Inside a drone's nose this piece holds down both the tilting camera and the servo that turns it, and 100,000 are needed a year. With z from the ground, x aft and y sideways from the body's middle, two 5.2 mm wells at x -47, y ±12.5 end at z 33 with 1.7 mm screws rising through them into the upper shell's bosses at z 34.2; the camera's 4 mm trunnions lie at x -55, z 21 in half-open saddles from 9.5 to 10.7 mm either side, its 19 mm barrel turns between them with a lead that leaves upward, and the servo's top is at z 33, from x -43.5 to -35.5 and y -9.5 to 5.5, with a lead leaving near its middle. The gears between servo and camera push with up to 2.7 N.

The two screws already pass through here, so a plate caught between the shells needs no fastening of its own. Its thickness is fixed by the gap, 34.2 - 33 = 1.2 mm. I mould it in ABS.

The plate lies level with the servo's top and presses on its front edge and both ends. An opening in between lets the servo's lead out. A rib 2.2 mm high crosses the plate from side to side and stops it bowing up between the screws.

Two arms run forward beside the barrel and leave the space above it free for the camera's lead. From each a 1 mm cheek reaches down 12 mm and closes its saddle with a half-round seat of 4.2 mm, so the trunnion turns with 0.1 mm clearance. A collar 1.2 mm deep fits round each well. The collars put the seats in line before the screws go in.

CAD program (CadQuery, mm):

```python
"""Camera clamp. The nose's two screws draw it down on the servo, and its cheeks close the trunnions' seats. It is drawn in the body's frame."""

import math
import cadquery as cq

WALL = 1.0
RIB_DRAFT = 0.6
SHELL_CLEAR = 2.0
WELL_D = 5.2
NOSE_SCREW = (-47, 12.5, 33)
CLAMP_T = 1.2
TILT_X = -55
TILT_Z = 21
TRUNNION_D = 4
SADDLE_Y = 9.5
TILT_MODULE = 0.5
TILT_TEETH = 32
SERVO_TEETH = 30
SERVO_X = TILT_X + TILT_MODULE * (TILT_TEETH + SERVO_TEETH) / 2 + 0.05
SERVO = (8, 15, 16)
SIDES = (-1, 1)


def lean(height, angle=RIB_DRAFT):
    return abs(height) * math.tan(math.radians(angle))


def rib(x0, x1, y0, y1, root, tip, angle=RIB_DRAFT):
    """A block that has these sizes at its tip and grows toward its root."""
    g = lean(tip - root, angle)
    plane = cq.Plane(
        origin=((x0 + x1) / 2, (y0 + y1) / 2, root),
        xDir=(1, 0, 0),
        normal=(0, 0, math.copysign(1, tip - root)),
    )
    return (
        cq.Workplane(plane)
        .rect(abs(x1 - x0) + 2 * g, abs(y1 - y0) + 2 * g)
        .extrude(abs(tip - root), taper=angle)
    )


x, y, z = NOSE_SCREW
ring, bridge = WELL_D + 2.3, SERVO_X - SERVO[0] / 2 - 2
screws = [(x, s * y) for s in SIDES]
base = cq.Workplane("XY", origin=(0, 0, z))

noses = base.pushPoints(screws).circle(ring / 2).extrude(CLAMP_T)
saddle = (
    base.moveTo(bridge, 0)
    .rect(SERVO[0] + 1.2, 2 * SADDLE_Y + 3, centered=(False, True))
    .extrude(CLAMP_T)
)
arms = (
    base.pushPoints([(TILT_X - 4, s * (SADDLE_Y + WALL / 2)) for s in SIDES])
    .rect(bridge + 1 - TILT_X + 4, 3.6, centered=(False, True))
    .extrude(CLAMP_T)
)
screw_holes = base.pushPoints(screws).circle(SHELL_CLEAR / 2).extrude(CLAMP_T)
# for the servo's lead
lead = (
    base.moveTo(SERVO_X - 2, -2)
    .rect(SERVO[0], SERVO[1] - 4, centered=(False, True))
    .extrude(CLAMP_T)
)
clamp = saddle.union(arms).union(noses).cut(screw_holes).cut(lead)

stiffener = rib(bridge + 0.6, bridge + 0.6 + WALL, -SADDLE_Y, SADDLE_Y, z + CLAMP_T, z + CLAMP_T + 2.2)
cheek = rib(TILT_X - 3.6, TILT_X + 3.6, SADDLE_Y, SADDLE_Y + WALL, z, TILT_Z)
trunnion_seat = (
    cq.Workplane("XZ", origin=(TILT_X, 0, TILT_Z))
    .circle(TRUNNION_D / 2 + 0.1)
    .extrude(13, both=True)
)
clamp = clamp.union(stiffener).union(cheek).union(cheek.mirror("XZ")).cut(trunnion_seat)

# a collar round each screw's well
collars = base.pushPoints(screws).circle(ring / 2).extrude(-1.2)
wells = (
    cq.Workplane("XY", origin=(0, 0, z - 1.2))
    .pushPoints(screws)
    .circle((WELL_D + 0.15) / 2 + lean(1.2, 3))
    .extrude(1.2, taper=3)
)
result = clamp.union(collars).cut(wells)
```
